The head of our tin robot wants a round ear on each side, in blue-green against a black head. It is decoration and carries no load beyond handling.

Each side of the head is a flat wall of 0.2 mm sheet, 20 mm deep and 31.5 mm high. Measured from its lower edge, the ear's centre is 18 mm up, at mid-depth. Folded seams cover the lowest and highest 2.6 mm of the wall, so stay off those. Let the ear stand out no more than 3.5 mm.

The wall will be pierced to suit. Its inside is open while the ears go on, and stays empty afterwards. The same part should serve left and right: 4,000 a year.

The ear is a plain round cup, so one shape fits both sides. It is drawn in one stroke from a round blank of 0.2 mm DC01 and painted before it is fitted, which keeps the colour edge clean without masking.

At 11 mm across it covers 12.5 to 23.5 mm of the wall's height, well clear of both seams. It stands 2.5 mm out, and its 1.2 mm edge radius gives it a soft rim to the touch.

The wall is drawn long and then trimmed from the side in a second tool, which leaves four tabs on the rim, a quarter turn apart. They pass through the wall and are folded towards the ear's centre from inside the open head. Outside, only a sliver of each slot shows beyond the rim, up to 0.4 mm wide, and no rivet is needed.

CAD program (build123d, mm):

```python
"""Ear. The origin is its centre on the outer face of the head's wall, and z points away from the head."""

from math import degrees, radians, tan
from build123d import *

TIN = 0.2
FOLD_R = TIN / 2  # inside, at the tabs
TAB_W = 3
TAB_L = 2
CUP_TABS = 4  # round the rim
EAR_D = 11
EAR_H = 2.5
EAR_EDGE_R = 1.2
Z = Vector(0, 0, 1)
UP = (Align.CENTER, Align.CENTER, Align.MIN)


def band(edges, t):
    """The section of a strip t thick, about a middle line of straights and arcs."""
    sides = [[[e @ u + (e % u).cross(Z) * off for u in (0, 0.5, 1)] for e in edges] for off in (t / 2, -t / 2)]
    with BuildSketch(mode=Mode.PRIVATE) as section:
        with BuildLine():
            for side in sides:
                for edge, (a, middle, b) in zip(edges, side):
                    Line(a, b) if edge.geom_type == GeomType.LINE else ThreePointArc(a, middle, b)
            Line(sides[0][0][0], sides[1][0][0])
            Line(sides[0][-1][-1], sides[1][-1][-1])
        make_face()
    return section.face()


def strip(plane, path, width, t=TIN, r=FOLD_R, corner=0, opened=0):
    """Bent sheet whose middle follows path on plane, to inside radius r. Its last corners may be opened out, and its tip rounded."""
    points, r = [Vector(p) for p in path], r + t / 2
    for _ in range(opened):
        a, b, c = points[-3:]
        turn = radians(abs((b - a).get_angle(c - b)))
        points[-2:] = [b + (b - a).normalized() * ((c - b).length - r * (2 * tan(turn / 2) - turn))]
    edges, here = [], points[0]
    for a, b, c in zip(points, points[1:], points[2:]):
        come, go = (b - a).normalized(), (c - b).normalized()
        back = r * tan(radians(abs(come.get_angle(go))) / 2)
        if (b - come * back - here).length > 1e-6:
            edges.append(Edge.make_line(here, b - come * back))
        here = b + go * back
        edges.append(Edge.make_tangent_arc(b - come * back, come, here))
    edges.append(Edge.make_line(here, points[-1]))
    with BuildPart(mode=Mode.PRIVATE) as sheet:
        extrude(plane * band(edges, t), width / 2, both=True)
        if corner:
            tip = sheet.faces().sort_by(lambda f: (f.center() - plane.from_local_coords(points[-1])).length)[0]
            fillet(tip.edges().sort_by(SortBy.LENGTH)[:2], corner)
    return sheet.part


def cup_form(d, h, edge_r, inset=0, drop=0):
    """The outside of a round cup, or its inside at an inset; drop lengthens the wall for the draw."""
    with BuildPart(mode=Mode.PRIVATE) as form:
        with Locations((0, 0, -drop)):
            Cylinder(d / 2 - inset, h - inset + drop, align=UP)
        fillet(form.edges().sort_by(Axis.Z)[-1], edge_r - inset)
    return form.part


def cup_tab(d, bent, through=TIN):
    """A tab on the rim of a round cup, at +x."""
    r, knee, spread = (d - TIN) / 2, -through - TIN / 2, degrees(TAB_W / d) * 1.8
    length = TAB_L * (1 + TAB_L / 2 / r) if bent else TAB_L
    section = strip(Plane.XY, [(r, 0), (r, knee), (r - length, knee)], 1, opened=not bent).faces().sort_by(Axis.Z)[0]
    with BuildPart(mode=Mode.PRIVATE) as lug:
        revolve(Rot(0, 0, -spread / 2) * Plane.XZ.location * Pos(0, 0, 0.5) * section, Axis.Z, spread)
    return lug.part


bent = True

with BuildPart() as ear:
    add(cup_form(EAR_D, EAR_H, EAR_EDGE_R))
    add(cup_form(EAR_D, EAR_H, EAR_EDGE_R, TIN), mode=Mode.SUBTRACT)
    with PolarLocations(0, CUP_TABS):
        add(cup_tab(EAR_D, bent))

result = ear.part
```
